An electrician presses this part to check that a circuit breaker trips without current. It works through a guide in the plastic cover and pushes a lever on the trip bar. Heights are from the guide's lower face, positive toward the user.

- Guide: bore 4.7 mm, from 0 to 9 mm.
- Above it, a bore of 6.3 mm, widening slightly, runs to the cover's face at 19.9 mm.
- Return spring: 5.8 mm outside, 5 mm inside, standing on the guide's upper end. It is 8 mm long at rest and pushes with about 1.5 N.
- Lever: its near face rests at −5.4 mm and must be pushed at least 0.7 mm. At rest the button must not touch it.
- The button must not stand proud of the cover.
- It goes in from the front and must not come out again.
- Insulating and flame retardant; 100,000 a year.

A snap fit saves a retaining part, and glass-filled nylon is springy enough for one. The button is injection moulded, parted along its axis.

The head is 6 mm across and lies 0.2 mm below the cover's face. The 4.4 mm stem ends at −4.8 mm, which leaves 0.6 mm before the lever. A press of about 1.3 mm therefore moves the lever the required 0.7 mm.

A slot 1.5 mm wide splits the lower 14.8 mm into two legs. Barbs at the guide's lower face stand 0.55 mm proud of the stem. Each leg bends in by about 0.5 mm to pass the bore, at a strain of a little over 1 %. The barb is cut away on the two sides where the legs cannot spring inward; left whole, it would jam there. The taper below the barbs leads them into the bore.

The model, in build123d:

```python
"""Test button. Drawn as moulded, x toward the panel; its split, barbed foot snaps through the cover."""

from build123d import *

DEPTH = 85.9
SIDES = (-1, 1)
TRIP_AT = Vector(26.5, 59)
BUTTON_D = 4.4
BUTTON_HEAD = 6
BUTTON_GUIDE = (66, 75)
BUTTON_GAP = 0.6
LEVER_T = 3.2
BUTTON_SPRING = (5.8, 0.4, 8)


def outline(corners):
    """A face from (x, y) or (x, y, radius) corners."""
    anticlockwise = sum(a[0] * b[1] - a[1] * b[0] for a, b in zip(corners, corners[1:] + corners[:1])) > 0
    with BuildSketch() as face:
        Polygon(*[c[:2] for c in (corners if anticlockwise else corners[::-1])], align=None)
        for x, y, radius in [c for c in corners if len(c) == 3]:
            fillet(face.vertices().sort_by_distance((x, y, 0))[0], radius)
    return face.face()


def oblong(x0, x1, width, y=0, *radius):
    return [(x, y + side * width / 2, *radius) for x, side in ((x0, -1), (x1, -1), (x1, 1), (x0, 1))]


BUTTON_FACE, BUTTON_NECK = BUTTON_GUIDE[0] - DEPTH + 0.2, BUTTON_GUIDE[0] - BUTTON_GUIDE[1] - BUTTON_SPRING[2]

foot, r, head = BUTTON_GUIDE[0] - TRIP_AT.Y - LEVER_T / 2 - BUTTON_GAP, BUTTON_D / 2, BUTTON_HEAD / 2
with BuildPart() as button:
    revolve(outline([(BUTTON_FACE, 0), (BUTTON_FACE, head, 0.6), (BUTTON_NECK, head), (BUTTON_NECK, r), (0, r), (0, r + 0.55),
                     (0.8, r + 0.55), (foot, r - 0.1), (foot, 0)]), Axis.X)
    with Locations(*[(0, 0, side * head) for side in SIDES]):
        Box(2 * foot, BUTTON_HEAD, head, align=(Align.MIN, Align.CENTER, Align.CENTER), mode=Mode.SUBTRACT)
    extrude(outline(oblong(-10, foot + 2, 1.5, 0, 0.7)), head, both=True, mode=Mode.SUBTRACT)

result = button.part
```
